- The track of a 50 kg robot: it drives, grips wet stairs, and carries the hull as it slides over it.
- Two pulleys, 530 mm apart, each with 40 teeth of 10 mm pitch. Tooth space in the pulley: 3 mm deep.
- Guide flanges on the pulleys stand 166 mm apart.
- Flat slides support the teeth between the pulleys, above and below.
- The axles ride 73 mm above the floor. A beam crosses 82 mm above the axles.
- Supplied parts that become one with it: an endless woven tension band, 163 mm wide and 0.6 mm thick, stretching 0.2% at 200 N, for the pitch line, and a 0.3 mm slippery fabric for the teeth.
- Standing tension 200 N a strand, trimmed by moving each axle up to 0.8 mm in or out; drive pull up to 345 N.
- Wet concrete, steel edges, grit.
- 12 a year, the same piece left and right.

Two 40-tooth pulleys at 530 mm need 2 x 530 + 400 = 1,460 mm, exactly 146 teeth. That is the length under tension: a belt moulded to it would hang on the pulleys with no tension at 530 mm, and to reach 200 N would take 1.5 mm of the axles' 1.6 mm of outward travel. So I draw the belt as it leaves the mould, 0.2% or 2.9 mm shorter: 1,457.1 mm round the pitch line, still with 146 teeth, and with its end curves 528.5 mm apart. Fitted at 530 mm, it stands at 200 N a strand. With both axles 0.8 mm in, the pulleys need only 1,456.8 mm, so it goes on slack. I ask the band's supplier to weave it to the same 1,457.1 mm; a band of 1,460 mm would lie slack in the mould. An endless belt has no joint to catch on a stair nose, so I mould it in one piece. A mould costs much at 12 a year, but nothing else bonds band, fabric, teeth and lugs together, and one mould serves both sides. Natural rubber grips well and resists tearing.

The belt is 165 mm wide, with 0.5 mm to each flange. The band lies on the pitch line, with 2 mm of rubber over its outer edge. Behind it the back is 3.3 mm from the pitch line, thin enough to bend round the pulley.

The lugs rise 6 mm to the 73 mm floor radius. Full-width bars would thump and stiffen the belt, so I use blocks 29 mm wide, tapering from 12.6 mm at the back to 10 mm, in five columns of 34. Alternate columns are shifted by half a step, so an edge meets a new lug about every 21 mm.

CAD program (build123d, mm):

```python
"""Main belt."""

import functools
import math
from build123d import *

AXLE_Z, WHEELBASE = 73, 530
BELT_PITCH = 10  # T10 teeth on all track belts
TOOTH_BASE, TOOTH_TIP, TOOTH_HIGH, BELT_LAND = 5.3, 3.5, 2.5, 0.93  # the land lies inside the cords
CORD_T, CORD_EDGE = 0.6, 2  # the woven band on each belt's pitch line, and the rubber over its outboard edge
CORD_STRETCH = 0.002  # at the standing tension of 200 N a strand
FACING_T = 0.3  # the nylon fabric on the teeth
PULLEY_TEETH = 40
PULLEY_PITCH_R = PULLEY_TEETH * BELT_PITCH / (2 * math.pi)
BELT_WIDE = 165
BELT_BACK_R = 67
LUG_ROWS, LUG_COLUMNS, LUG_WIDE, LUG_BASE, LUG_TOP = 34, 5, 29, 13, 10
UP = (0, 0, 1)
CUT = Mode.SUBTRACT


def flat_face(points):
    return Face(Wire.make_polygon([(x, y, 0) for x, y in points]))


class BeltLoop:
    """The pitch line round a wheel at the origin and a second one along x; s counts from the far side of the first."""

    def __init__(self, r1, r2, centres):
        self.r1, self.r2, self.centres = r1, r2, centres
        self.slant = math.asin((r2 - r1) / centres)
        self.first, self.run = r1 * (math.pi / 2 - self.slant), centres * math.cos(self.slant)
        self.length = 2 * (self.first + self.run + r2 * (math.pi / 2 + self.slant))

    def point(self, s, out):
        s = (s + self.length / 2) % self.length - self.length / 2
        side, s = math.copysign(1, s), abs(s)
        along = min(max(s - self.first, 0), self.run)
        turn = min(s, self.first) / self.r1 + max(s - self.first - self.run, 0) / self.r2
        share = along / self.run
        r = self.r1 + share * (self.r2 - self.r1) + out
        return share * self.centres - r * math.cos(turn), side * r * math.sin(turn)

    def line(self, out):
        a, b = self.first, self.first + self.run
        return Wire([Edge.make_three_point_arc(*[self.point(s, out) for s in (-a, 0, a)]), Edge.make_line(self.point(a, out), self.point(b, out)),
                     Edge.make_three_point_arc(*[self.point(s, out) for s in (b, self.length / 2, -b)]), Edge.make_line(self.point(-b, out), self.point(-a, out))])

    def toothed(self, teeth, tooth):
        """The line round teeth whose half outline is (along, out)."""
        outline = [(-u, h) for u, h in tooth] + tooth[::-1]
        return Wire.make_polygon([self.point(k * self.length / teeth + u, h) for k in range(teeth) for u, h in outline])

    def band(self, back, teeth, tooth):
        """The belt's side face, with a smooth back."""
        return Face(self.line(back), [self.toothed(teeth, tooth)])

    def lug(self, s, low, high, base, top):
        (x, y), (nx, ny) = self.point(s, 0), self.point(s, 1)
        nx, ny = nx - x, ny - y
        return flat_face([(x + h * nx + u * ny, y + h * ny - u * nx) for u, h in ((-base / 2, low), (base / 2, low), (top / 2, high), (-top / 2, high))])


TRACK_TOOTH = [(TOOTH_BASE / 2, -BELT_LAND), (TOOTH_TIP / 2, -BELT_LAND - TOOTH_HIGH)]
RUBBER_TOOTH = [(along - 0.7 * FACING_T, out + FACING_T) for along, out in TRACK_TOOTH]  # under the facing
MOULD_LONG = (2 * WHEELBASE + PULLEY_TEETH * BELT_PITCH) / (1 + CORD_STRETCH)  # the pitch line before the belt is stretched onto its pulleys
MOULD_CENTRES = (MOULD_LONG - PULLEY_TEETH * BELT_PITCH) / 2
MAIN_LOOP = BeltLoop(PULLEY_PITCH_R, PULLEY_PITCH_R, MOULD_CENTRES)
MAIN_TEETH, MAIN_BACK = round(MAIN_LOOP.length / BELT_PITCH), BELT_BACK_R - PULLEY_PITCH_R


@functools.cache
def make_belt_cord(loop, belt_wide):  # the tension member
    with BuildPart() as cord:
        extrude(Face(loop.line(CORD_T / 2), [loop.line(-CORD_T / 2)]), belt_wide - CORD_EDGE, dir=UP)
    return cord.part


@functools.cache
def make_main_belt():  # teeth and staggered lugs are cured in one piece round the cord, onto the facing
    step = (BELT_WIDE - LUG_WIDE) / (LUG_COLUMNS - 1)
    with BuildPart() as belt:
        extrude(MAIN_LOOP.band(MAIN_BACK, MAIN_TEETH, RUBBER_TOOTH), BELT_WIDE, dir=UP)
        lugs = [Pos(0, 0, column * step) * MAIN_LOOP.lug(MAIN_LOOP.length * (row + column % 2 / 2) / LUG_ROWS, MAIN_BACK - 1, AXLE_Z - PULLEY_PITCH_R, LUG_BASE, LUG_TOP)
                for column in range(LUG_COLUMNS) for row in range(LUG_ROWS)]
        extrude(lugs, LUG_WIDE, dir=UP)
        add(make_belt_cord(MAIN_LOOP, BELT_WIDE), mode=CUT)
    return belt.part


result = make_main_belt()
```
